- Top crossmember of a humanoid's pelvis; the whole upper body turns on it.
- Datum: midpoint between the hips on their common axis; x sideways, y backward, z up.
- Below: two 112 mm drive barrels along x, tops at z = 56.
- Ends: side plates at x ±74 with M5 clearance holes at y ±18, z 62 and holes for 5 mm dowels at y ±9.
- Above: the waist drive's output face at z = 95, with a 20 mm pilot, six M5 threads on a 40 mm circle and 5 mm dowels at y 16 and -17. A 132 mm base turns from z = 96 up.
- Three cables, up to 5.3 mm thick, come down the drive's centre and spread to hips and rear.
- Covers: M3 screws at x 0 and ±42, y ±34, z 80.
- Loads: 180 N m forward bending with jolts, 125 N m twist.
- 50 a year.

The height is settled: the underside at z = 57 clears the hip drives by 1 mm, and a 60 mm boss meets the waist drive at 95.

Between them I mill one block of 7075-T6. A 70 × 50 mm pocket from below leaves a 10 mm roof, 17 mm under the boss. The pocket lets the waist screws go in from beneath and gives the cables room to spread. The screw heads bear 7 mm from the joint face.

Outside x = ±52 the block drops to tongues 10 mm thick and 48 mm wide, enough for the end threads and dowels.

Forward bending is the hard case. Each end takes 90 N m, and across dowels 18 mm apart that is 5 kN each if the screws take nothing. I seat the dowels 17 mm deep, so the mean pressure is 5,000/(5 × 17) = 59 MPa. Their holes are reamed to 0.02 mm position.

The model, in FreeCAD:

```python
"""Pelvis bridge."""

import math
import FreeCAD as App
import Part
from FreeCAD import Vector

HIP_Z = 875
WAIST_Z = 970
HIP_X = 83
WAIST_UP = WAIST_Z - HIP_Z
PITCH = {2: 0.4, 3: 0.5, 4: 0.7, 5: 0.8, 6: 1, 8: 1.25}
CLEARANCE = {2: 2.4, 3: 3.4, 4: 4.5, 5: 5.5, 6: 6.6, 8: 8.4}
COUNTERBORE = {3: 6.4, 4: 7.6, 5: 9.5, 6: 11, 8: 15}
LEAD_IN = 0.3
DOWEL_GRIP, DOWEL_SLIP = 0.02, 0.02  # a dowel's hole is reamed under size in the piece that keeps it, and over size in the piece that comes off
COVER_THREAD = 7
FAR = 500
NOSE = 1
RING = 8
BOLTS = 6
PORT_ANGLE = 30
RING_BACK = NOSE + RING


class Module:
    """One size of joint module."""

    def __init__(self, roller, pilot, out_circle, out_screw, out_seat, dowel, cup_circle):
        self.roller, self.pilot = roller, pilot
        self.out_circle, self.out_screw, self.out_seat = out_circle, out_screw, out_seat
        self.dowel, self.cup_circle = dowel, cup_circle
        self.flange = self.roller + 6


MEDIUM = Module(roller=50, pilot=20, out_circle=40, out_screw=5, out_seat=7, dowel=5, cup_circle=32)
PELVIS_HALF = HIP_X - RING_BACK
BEAM_AT = 62
BEAM_T = 10
BRIDGE_L = 104
BRIDGE_W = 68
BRIDGE_TOP = 88
MOUNT_SCREWS = [(BEAM_AT, -12), (BEAM_AT, 12), (18, BEAM_AT), (-18, BEAM_AT), (-BEAM_AT, 12), (-BEAM_AT, -12)]
MOUNT_DOWEL = 5
BRIDGE_DOWEL_SEAT = 17
BRIDGE_DOWELS = [(s * 9, BEAM_AT) for s in (-1, 1)]
BRIDGE_ROOF, BRIDGE_POCKET = 17, (70, 50, 14)
X, Y, Z = Vector(1, 0, 0), Vector(0, 1, 0), Vector(0, 0, 1)


def polar(r, angle):
    return r * math.cos(math.radians(angle)), r * math.sin(math.radians(angle))


def circle_of(d, count=BOLTS, start=0):
    return [polar(d / 2, start + k * 360 / count) for k in range(count)]


def oblong(w, h, r):
    return outline([(-w / 2, -h / 2, r), (w / 2, -h / 2, r), (w / 2, h / 2, r), (-w / 2, h / 2, r)])


def outline(corners):
    """A polygon; a third number rounds that corner."""
    points = [Vector(c[0], c[1], 0) for c in corners]
    edges, starts, ends, arcs = [], [], [], []
    for k, corner in enumerate(corners):
        p = points[k]
        if len(corner) == 2:
            starts.append(p)
            ends.append(p)
            arcs.append(None)
            continue
        r = corner[2]
        back = (points[k - 1] - p).normalize()
        ahead = (points[(k + 1) % len(points)] - p).normalize()
        half = back.getAngle(ahead) / 2
        reach = r / math.tan(half)
        middle = p + (back + ahead).normalize() * (r / math.sin(half) - r)
        starts.append(p + back * reach)
        ends.append(p + ahead * reach)
        arcs.append(Part.Arc(starts[-1], middle, ends[-1]).toShape())
    for k, arc in enumerate(arcs):
        if arc is not None:
            edges.append(arc)
        edges.append(Part.LineSegment(ends[k], starts[(k + 1) % len(starts)]).toShape())
    return Part.Face(Part.Wire(edges))


def pad(start, end, face):
    """Extrudes a face between two heights."""
    return face.translated(Z * start).extrude(Z * (end - start))


def rods(spots, way, d, start, end):
    return [Part.makeCylinder(d / 2, end - start, Vector(*spot) + way * start, way) for spot in spots]


def drill(part, spots, way, d, depth, start=0):
    for rod in rods(spots, way, d, start, depth):
        part = part.cut(rod)
    return part


def tap(part, spots, way, size, depth):
    """Blind threads, with the core hole three pitches deeper."""
    part = drill(part, spots, way, size, depth)
    return drill(part, spots, way, round(size - PITCH[size], 1), depth + 3 * PITCH[size])


def counterbore(part, spots, way, size, seat, depth):
    """Screw holes from the mating face outward; the heads bear at seat."""
    part = drill(part, spots, way, CLEARANCE[size], seat)
    if depth > seat:
        part = drill(part, spots, way, COUNTERBORE[size], depth, seat)
    return part


def lead_in(part, spot, way, d, size=LEAD_IN):
    return part.cut(Part.makeCone(d / 2 + size, d / 2, size, Vector(*spot), way))


def dowel_spots(m, start=0):
    """The two dowels of an output stand at different radii, so that a link fits one way only."""
    return [polar(m.cup_circle / 2 + k, start + PORT_ANGLE + 180 * k) for k in (0, 1)]


def output_seat(part, z, m, depth):
    """Where a link meets a module's output: pilot bore, which passes the cable, bolt circle and dowel holes."""
    turn = 90 - PORT_ANGLE  # one cable port looks along y
    part = drill(part, [(0, 0, z)], -Z, m.pilot, depth)
    part = lead_in(part, (0, 0, z), -Z, m.pilot)
    part = counterbore(part, [(x, y, z) for x, y in circle_of(m.out_circle, start=turn)], -Z, m.out_screw, m.out_seat, depth)
    return drill(part, [(x, y, z) for x, y in dowel_spots(m, turn)], -Z, m.dowel + DOWEL_SLIP, depth)


def dowel_seats(part, spots, way, d, depth, fit=-DOWEL_GRIP):
    """Blind holes for dowels, drilled deeper than they are reamed."""
    part = drill(part, spots, way, d + fit, depth)
    return drill(part, spots, way, d - 0.2, depth + 2)


PELVIS_SPOTS = [(x, -BRIDGE_W / 2, BRIDGE_TOP - 8) for x in (-42, 0, 42)]


def flipped(spots, x=1, y=1):
    return [(x * u, y * v, w) for u, v, w in spots]


def cover_threads(part, spots):
    """M3 threads for a front cover, and opposite them for the rear one."""
    part = tap(part, spots, Y, 3, COVER_THREAD)
    return tap(part, flipped(spots, y=-1), -Y, 3, COVER_THREAD)


low, narrow = BEAM_AT - BEAM_T / 2, BRIDGE_W / 2 - 10
quarter = [(BRIDGE_L / 2 - 2, BRIDGE_W / 2, 4), (BRIDGE_L / 2 + 8, narrow, 10), (PELVIS_HALF, narrow)]
bridge = pad(low, BRIDGE_TOP, outline([(i * x, i * j * y, *r) for i in (1, -1) for j in (-1, 1) for x, y, *r in quarter[::-j]]))
step = 2 * PELVIS_HALF - BRIDGE_L
for x in (-BRIDGE_L / 2 - step, BRIDGE_L / 2):
    bridge = bridge.cut(Part.makeBox(step, FAR, BRIDGE_TOP - low - BEAM_T, Vector(x, -FAR / 2, low + BEAM_T)))
bridge = bridge.fuse(Part.makeCylinder((MEDIUM.flange + 4) / 2, WAIST_UP - BRIDGE_TOP, Vector(0, 0, BRIDGE_TOP))).removeSplitter()
bridge = bridge.cut(pad(low, WAIST_UP - BRIDGE_ROOF, oblong(*BRIDGE_POCKET)))
bridge = output_seat(bridge, WAIST_UP, MEDIUM, BRIDGE_ROOF)
for s in (-1, 1):
    bridge = tap(bridge, [(s * PELVIS_HALF, y, z) for y, z in MOUNT_SCREWS if z == BEAM_AT], X * -s, 5, 11)
    bridge = dowel_seats(bridge, [(s * PELVIS_HALF, y, z) for y, z in BRIDGE_DOWELS], X * -s, MOUNT_DOWEL, BRIDGE_DOWEL_SEAT)
bridge = cover_threads(bridge, PELVIS_SPOTS)

result = bridge.removeSplitter()
Part.show(result)
```
